A robot's round foot has to go on a square column, and their screws don't match. This part joins them. Take the arm's axis and the foot's underside as datum.

The foot is 245 mm across. Six M10 screws on a 210 mm circle, the first at 30° from the x axis, reach 21 mm below the datum. Two 8 mm dowels at radius 110, at 40° and 220°, go 10 mm down. Underneath lies a 12.7 mm steel plate with M10 threads right through at (±104, ±104), on a 177.8 mm square tube. The plate is 264 mm wide.

The joint must bear 1,180 Nm of tipping or twisting. Everything above the cabinet counts against a tight mass limit. Quantity: 1,500 a year.

Four of the foot's six screws would land on the tube's wall if they went on down, so they must end inside this part. Their threads are 24 mm deep, and the drill goes nearly 28. A height of 33 mm under the foot keeps these six holes closed at the bottom.

Only the middle needs that height. The part is a 248 mm square, 19 mm thick, with a round 245 mm boss on top that matches the foot. The corners stay low, and their four M10 screws go in from above, clear of the boss.

It is milled from 6061 plate on both sides and anodised. It weighs about 4.2 kg, where steel would weigh 12. Aluminium is strong enough here: tipping pulls the worst foot screw with 2 × 1,180 / (6 × 0.105) = 3.7 kN, on 21 mm of thread. A 100 mm bore takes out more mass. The corners are cut off by 12 mm.

The part in CadQuery (millimetres):

```python
"""Adapter plate. Here z = 0 is its own underside; the foot's underside, the brief's datum, lies at z = 33."""

import cadquery as cq

PITCH = {3: 0.5, 4: 0.7, 5: 0.8, 6: 1, 8: 1.25, 10: 1.5}
CLEAR = {3: 3.4, 4: 4.5, 5: 5.5, 6: 6.6, 8: 9, 10: 11}
BASE_R = 122.5
BASE_BOLTS = 6
BASE_BOLT_AT = 105
BASE_SCREW = (10, 35)
BASE_SEAT = 14
BASE_DOWEL, BASE_DOWEL_AT, BASE_DOWEL_ANGLE = (8, 16), 110, 40
ADAPTER, ADAPTER_PLATE, ADAPTER_HEIGHT, ADAPTER_CORNER, ADAPTER_BORE = 248, 19, 33, 12, 100
ADAPTER_SCREW_AT = 104

tap_d = BASE_SCREW[0]
tap_depth = BASE_SCREW[1] - BASE_SEAT + 3
ream_d, ream_depth = BASE_DOWEL[0], 10
overrun = 1  # of the drill, past the reamed depth

plate = (
    cq.Workplane("XY")
    .box(ADAPTER, ADAPTER, ADAPTER_PLATE, centered=(True, True, False))
    .edges("|Z")
    .chamfer(ADAPTER_CORNER)
    .union(cq.Workplane("XY").circle(BASE_R).extrude(ADAPTER_HEIGHT))
)

# Centre bore and the clearance holes in the corners
plate = (
    plate.faces(">Z")
    .workplane(origin=(0, 0, 0))
    .hole(ADAPTER_BORE)
    .rarray(2 * ADAPTER_SCREW_AT, 2 * ADAPTER_SCREW_AT, 2, 2)
    .hole(CLEAR[10])
)

# Tapped holes, straddling the x axis: core drill, then thread
plate = (
    plate.faces(">Z")
    .workplane(origin=(0, 0, 0))
    .polarArray(BASE_BOLT_AT, 180 / BASE_BOLTS, 360, BASE_BOLTS)
    .hole(tap_d - PITCH[tap_d], tap_depth + 2.5 * PITCH[tap_d])
    .polarArray(BASE_BOLT_AT, 180 / BASE_BOLTS, 360, BASE_BOLTS)
    .hole(tap_d, tap_depth)
)

# Dowel holes: drilled, then reamed
plate = (
    plate.faces(">Z")
    .workplane(origin=(0, 0, 0))
    .polarArray(BASE_DOWEL_AT, BASE_DOWEL_ANGLE, 360, 2)
    .hole(ream_d - 0.2, ream_depth + overrun)
    .polarArray(BASE_DOWEL_AT, BASE_DOWEL_ANGLE, 360, 2)
    .hole(ream_d, ream_depth)
)

result = plate
```
